This pin is the pivot of a toy figure's limb and also its brake. Taking the front face of a 10 mm thick plastic bar as datum, it enters a hole with a mouth 8.4 mm wide and 1 mm deep, the last 0.3 mm of it a tapered lead-in. The hole then narrows at 1° from 7.74 mm to 7.6 mm at mid-depth, and widens again likewise behind. In front of the bar lie the limb and then the body, each 1 mm of card with an 8.5 mm hole.

The limb's weight asks up to 0.5 mN·m, and the figure topples at 3, so the brake must lie between, however hard a child's thumb pushes. Assume a friction of 0.25 on card. The pin stays in by itself, goes in with well under 50 N, and comes out with a lever that needs a gap 1 mm high and 0.8 mm deep. Yearly need: 80,000.

If the head clamped the cards, the thumb would set the brake. So the 8.2 mm journal stops on the lead-in of the bar's mouth, with 2.2 mm left under the head for 2 mm of card.

The brake works inside the limb's hole instead. Two tongues, 2 mm wide, rise from a closed ring at the tip and end in rounded pads, 9.1 mm across when free. The hole bends each by 0.3 mm. At an estimated 0.8 N each, the brake is 2 × 0.8 × 0.25 × 4.25 = 1.7 mN·m. Lead-ins at 30° let the pads pass through the body and into the limb.

Acetal suits the spring and the sliding. It is injection moulded, with a core for the hollow and two slides for the shank and slits.

The 7.68 mm shank goes 7 mm deep, past the waist, where it interferes by 0.08 mm. I estimate 22 N to push it through. The head is 12 mm across, with two notches under its rim for the lever.

The model, in CadQuery:

```python
"""Button pin. The head's underside is z = 0; the shank points to -z, with its tongues at +x and -x."""

from math import radians, tan
import cadquery as cq

DRAFT = 1
FLARE = 2 * tan(radians(DRAFT))  # what a drafted diameter gains in each mm
PITCH = 10  # also the section of every bar
BORE_D = 7.6  # at the middle of the bar, from which the bore widens both ways
MOUTH_D, MOUTH_DEPTH = 8.4, 1
LEAD_IN = 0.3
PEG_LENGTH = PITCH / 2
CARD = 1
EYE_D = 8.5  # every punched hole
BUTTON_D, BUTTON_THICKNESS, BUTTON_EDGE_R = 12, 2, 0.5
PRY_FLATS, PRY_DEPTH = 10.4, 1  # two notches under the rim take the kit's lever
EYE_PLAY, STACK_PLAY = 0.3, 0.2  # of the cards on the journal, across and along it
JOURNAL_D = EYE_D - EYE_PLAY
STACK = 2 * CARD + STACK_PLAY  # from the button to the rod's face
PIN_DEPTH, PIN_GRIP = 7, 0.08  # in the rod, and its interference at the bore's waist
PIN_LENGTH, SHANK_D = STACK + PIN_DEPTH, BORE_D + PIN_GRIP
SHANK_HOLLOW_D = 5.9  # at the tip
HEAD_CORING = 0.6  # the hollow runs on into the head
GRIP_RING = 2  # the end of the shank stays a closed ring, and carries the tongues
RELIEF_D, RELIEF_WIDTH = 7.5, 4.5  # the tongues, the ring below them and the windows' edges stay clear of the bore
TONGUE_WIDTH, SLIT = 2, 1
PAD_LAND, PAD_BACK = 0.3, 0.35  # its length in the eye, and the chamfer on which it leaves a card
PAD_LEAD, PAD_EDGE_R = 30, 0.5  # the angle of its lead-in, which clears the rod's mouth, and its rounded sides
PAD_PRELOAD = 0.3  # each tongue is drawn free, and sits bent by this in the limb's eye


def bore_r(down):
    """Radius of a standard bore, so far below the face of its bar."""
    return (BORE_D + FLARE * (PITCH / 2 - down)) / 2


def mouth_r(down):
    """Radius of a standard mouth, so far below the face of its bar."""
    return (MOUTH_D - FLARE * down) / 2


def seat_depth(radius):
    """How far below the face of its bar a mouth's lead-in has this radius."""
    inner, outer = bore_r(MOUTH_DEPTH), mouth_r(MOUTH_DEPTH - LEAD_IN)
    return MOUTH_DEPTH - LEAD_IN * (radius - inner) / (outer - inner)


def pin_tongues():
    """Two tongues at +x and -x, which rise from the grip ring to a pad in the limb's eye."""
    root, end, pad_r = GRIP_RING - PIN_LENGTH, -SLIT, EYE_D / 2 + PAD_PRELOAD
    pad_top, pad_bottom = end - PAD_BACK, end - PAD_BACK - PAD_LAND
    neck = pad_bottom - (pad_r - RELIEF_D / 2) / tan(radians(PAD_LEAD))
    tongues = (
        cq.Workplane("XZ")
        .polyline([(0, end), (0, root), (RELIEF_D / 2, root), (RELIEF_D / 2, neck),
                   (pad_r, pad_bottom), (pad_r, pad_top), (pad_r - PAD_BACK, end)])
        .close()
        .revolve(360, (0, 0, 0), (0, 1, 0))
    )
    # Seen from its end, each pad has the journal's curve and rounded sides
    section = (
        cq.Workplane("XY")
        .slot2D(2 * pad_r, JOURNAL_D)
        .extrude(-PIN_LENGTH)
        .intersect(cq.Workplane("XY").box(BUTTON_D, TONGUE_WIDTH, 2 * PIN_LENGTH))
        .edges("|Z")
        .fillet(PAD_EDGE_R)
    )
    return tongues.intersect(section)


# Shank with its lead-in, seat and journal
seat = [(d / 2, -STACK - seat_depth(d / 2)) for d in (SHANK_D, JOURNAL_D)]
pin = (
    cq.Workplane("XZ")
    .polyline([(0, 0), (0, -PIN_LENGTH), (SHANK_D / 2 - LEAD_IN, -PIN_LENGTH), (SHANK_D / 2, LEAD_IN - PIN_LENGTH),
               *seat, (JOURNAL_D / 2, 0)])
    .close()
    .revolve(360, (0, 0, 0), (0, 1, 0))
)

# A window in each side, and the relief round it
window = cq.Workplane("XY").rect(BUTTON_D, TONGUE_WIDTH + 2 * SLIT).extrude(GRIP_RING - PIN_LENGTH)
tip = cq.Workplane("XY", origin=(0, 0, -PIN_LENGTH))
relief = (
    tip.rect(BUTTON_D, RELIEF_WIDTH).extrude(PEG_LENGTH)
    .cut(tip.circle(RELIEF_D / 2).extrude(PEG_LENGTH))
)
pin = pin.cut(window).cut(relief)

# A tongue in each window; the slits beside it end round
slit_ends = (
    cq.Workplane("YZ", origin=(0, 0, GRIP_RING - PIN_LENGTH))
    .pushPoints([(-(TONGUE_WIDTH + SLIT) / 2, 0), ((TONGUE_WIDTH + SLIT) / 2, 0)])
    .circle(SLIT / 2)
    .extrude(BUTTON_D, both=True)
)
pin = pin.union(pin_tongues()).cut(slit_ends)

# Head, with its prying notches
notches = (
    cq.Workplane("XY")
    .pushPoints([(-(PRY_FLATS + BUTTON_D) / 2, 0), ((PRY_FLATS + BUTTON_D) / 2, 0)])
    .rect(BUTTON_D, BUTTON_D)
    .extrude(PRY_DEPTH)
)
head = (
    cq.Workplane("XY")
    .circle(BUTTON_D / 2)
    .extrude(BUTTON_THICKNESS)
    .faces(">Z")
    .edges()
    .fillet(BUTTON_EDGE_R)
    .cut(notches)
)

# Hollow
hollow = (
    cq.Workplane("XY", origin=(0, 0, -PIN_LENGTH))
    .circle(SHANK_HOLLOW_D / 2)
    .extrude(PIN_LENGTH + HEAD_CORING, taper=DRAFT)
)

result = pin.union(head).cut(hollow)
```
